A drive chain runs inside a steel column that dips toward a bath of molten aluminium. Fitters reach the chain's turnbuckle through a window in the column's side, and this part closes it.

From the middle of the window:
- Window: 56 mm wide, 230 mm high, corner radius 10 mm.
- Column side: 80 mm wide in all, flat over the middle 69 mm, wall 4.5 mm.
- Four M4 threads at ±29 mm across and ±128 mm up and down.
- Other parts begin 212 mm above and 227 mm below.
- As it pours, the ladle swings up past the window's lower half, 11 mm in front of the column's side.
- It must keep out drops of metal, and bear radiant heat without shedding any coating into the melt.
- It comes off at each chain adjustment, with one hand tool.

It carries no load. Make 60 a year.

A flat sheet is enough. Paint would burn and flake over the bath, so I use bare 304 stainless, 2 mm thick, laser cut and tumbled so that its edges don't cut the fitter's hands.

At 74 x 275 mm it overlaps the window by 9 mm at each side and 22.5 mm at the ends. The ends need that width, since the screws stand there, 13 mm beyond the window. The sheet reaches slightly past the column's flat but stays inside its 80 mm width, with corners rounded by 5 mm.

Four 4.5 mm holes take M4 screws. An M4 x 8 passes the sheet and fills the 4.5 mm wall. With button heads, 2.2 mm high, sheet and screws stand out 4.2 mm, which leaves the ladle about 7 mm.

The long sides have no screw for 256 mm, so only the sheet's stiffness keeps them down. Drops stay out, but the joint isn't tight against fume.

The part in build123d (millimetres):

```python
"""Chain hatch."""

import math
from collections import namedtuple
from build123d import *

LEAD = 0.6  # lead-in chamfer of bores, spigots and shaft ends
PITCH = {3: 0.5, 4: 0.7, 5: 0.8, 6: 1, 8: 1.25, 10: 1.5, 12: 1.75, 16: 2, 20: 2.5}
TAP_DRILL = {3: 2.5, 4: 3.3, 5: 4.2, 6: 5, 8: 6.8, 10: 8.5, 12: 10.2, 16: 14, 20: 17.5}
FINE_PITCH = {8: 1, 12: 1.5}  # of the grease and vent plugs
CLEAR = {3: 3.4, 4: 4.5, 5: 5.5, 6: 6.6, 8: 9, 10: 11, 12: 13.5, 16: 17.5, 20: 22}
SINK = {3: 6.5, 4: 8, 5: 10, 6: 11, 8: 15, 10: 18, 12: 20, 16: 26, 20: 33}
DRILL_POINT = 140
Seat = namedtuple("Seat", "at d depth core lift lead", defaults=(0, 0, 0, 0))  # a round face or bore; core: the hole that is there already
Pocket = namedtuple("Pocket", "at w h r depth lift rim", defaults=(0, 0, 0))  # a flat or recess with round corners; rim: only so wide a band holds metal
Bevel = namedtuple("Bevel", "at w h r")  # a chamfer like a lead-in, round the rim of a machined flange or pad
Holes = namedtuple("Holes", "at points d depth kind sink lift port", defaults=("drill", None, 0, 0))  # kind: drill, blind, tap, tap through or ream; port: a fine thread, drilled on through so much wall


def face(normal, x=0.0, y=0.0, z=0.0):
    way = {"+X": (1, 0, 0), "-X": (-1, 0, 0), "+Y": (0, 1, 0), "-Y": (0, -1, 0), "+Z": (0, 0, 1), "-Z": (0, 0, -1)}[normal]
    return Plane((x, y, z), (0, 1, 0) if "X" in normal else (1, 0, 0), way)


def grid(dx, dy):
    return [(i * dx / 2, j * dy / 2) for i in (-1, 1) for j in (-1, 1)]


def bolted(at, points, m, depth, sunk=None, lift=0):
    """Clearance holes for M screws, counterbored if sunk."""
    return Holes(at, points, CLEAR[m], depth, "drill", (SINK[m], sunk) if sunk else None, lift)


def thread_pitch(holes):
    return (FINE_PITCH if holes.port else PITCH).get(holes.d, 0)


def tap_drill(holes):
    return holes.d - FINE_PITCH[holes.d] if holes.port else TAP_DRILL[holes.d]


def drilled_depth(holes):
    """A blind thread is drilled three pitches deeper; a through hole's drill breaks clear."""
    return max(holes.depth + {"tap": 3 * thread_pitch(holes), "tap through": 0.5, "ream": 1}.get(holes.kind, 0), holes.port + 0.5)


def spun(profile):
    """A solid about Z from a closed (radius, z) profile."""
    return Solid.revolve(Face(Wire.make_polygon([(r, 0, z) for r, z in profile])), 360, Axis.Z)


def oblong(w, h, r):
    """A rectangle with round corners; a slot or a circle if they meet."""
    with BuildSketch() as sketch:
        if w == h == 2 * r:
            Circle(r)
        elif 2 * r >= min(w, h):
            SlotOverall(max(w, h), min(w, h), rotation=90 * (h > w))
        else:
            RectangleRounded(w, h, r)
    return sketch.face()


def cutters(cuts):
    """What the tools take away, as solids."""
    solids = []
    for cut in cuts:
        if isinstance(cut, Seat):
            r, c = cut.d / 2, cut.lead
            mouth = [(r, -c), (r + c, 0), (r + c, cut.lift + 0.01)] if c else [(r, cut.lift + 0.01)]
            solids.append(cut.at.location * spun([(0, -cut.depth), (r, -cut.depth), *mouth, (0, cut.lift + 0.01)]))
        elif isinstance(cut, Pocket):
            solids.append(cut.at.location * Pos(0, 0, -cut.depth) * Solid.extrude(oblong(cut.w, cut.h, cut.r), (0, 0, cut.depth + cut.lift + 0.01)))
        elif isinstance(cut, Bevel):
            rim = lambda grow, z: Pos(0, 0, z) * oblong(cut.w + 2 * grow, cut.h + 2 * grow, cut.r + grow)
            solids.append(cut.at.location * (Solid.extrude(rim(0.8, -LEAD - 1), (0, 0, LEAD + 1.5)) - Solid.extrude_taper(rim(2, -LEAD - 2), (0, 0, LEAD + 3), 45)))
        else:
            r, top, floor = cut.d / 2, cut.lift + 0.01, -drilled_depth(cut)
            core = tap_drill(cut) / 2 if cut.kind == "tap" else r
            wall = [(core, floor), (core, -cut.depth), (r, -cut.depth)] if cut.kind == "tap" else [(r, floor)]
            mouth = [(r, -cut.sink[1]), (cut.sink[0] / 2, -cut.sink[1]), (cut.sink[0] / 2, top)] if cut.sink else [(r, top)]
            hole = spun([(0, floor - core / math.tan(math.radians(DRILL_POINT / 2))), *wall, *mouth, (0, top)])
            solids += [cut.at.location * Pos(*p) * hole for p in cut.points]
    return solids


HATCH_W = 74
HATCH_L = 275
HATCH_T = 2
HATCH_SCREWS = grid(58, 256)
HATCH_HOLES = bolted(face("+Z", z=HATCH_T), HATCH_SCREWS, 4, HATCH_T)

with BuildPart() as hatch:
    with BuildSketch():
        RectangleRounded(HATCH_W, HATCH_L, 5)
    extrude(amount=HATCH_T)
    add(cutters([HATCH_HOLES]), mode=Mode.SUBTRACT)

result = hatch.part
```
